- Shows the type and pressure rating of a small air gripper for as long as it is in use.
- Goes on a flat, anodised aluminium face, 38 mm long and 28 mm wide.
- Two pivot pins end in this face, 6 mm from its front edge and 10 mm either side of the centre line. Their holes are 2.7 mm across at the mouth and must stay open, so that the pins can be pushed out for service.
- The gripper has little thickness to spare.
- It meets grease, oily fingers and wiping with a cloth, indoors.
- One per gripper, 3,000 a year.

Grease and wiping would soon spoil paper, so the label is self-adhesive polyester film. At 0.1 mm it adds almost nothing to the gripper's thickness.

The pin holes leave a clear strip about 17 mm wide down the middle of the face. A label 11 mm wide stays some 3 mm from each hole, even if it is stuck on slightly askew. Its length of 32 mm uses most of the 38 mm face and gives the text room, with 6 mm left to keep the ends off the edges.

The corners are rounded to 0.5 mm, because a sharp corner lifts first when wiped. A steel-rule die cuts this outline cheaply, which suits 3,000 a year.

The type and the pressure rating, 0.15 to 0.7 MPa, are printed on the film before it is cut. This is done by thermal transfer from a resin ribbon made for polyester, because grease and wiping can take weaker inks off the film.

The model, in CadQuery:

```python
"""Label."""

import cadquery as cq

LABEL_L = 32
LABEL_W = 11
LABEL_T = 0.1
LABEL_R = 0.5

# The type and pressure rating are printed on the film, so they have no shape here
result = (
    cq.Workplane("XY")
    .rect(LABEL_L, LABEL_W)
    .extrude(LABEL_T)
    .edges("|Z")
    .fillet(LABEL_R)
)
```
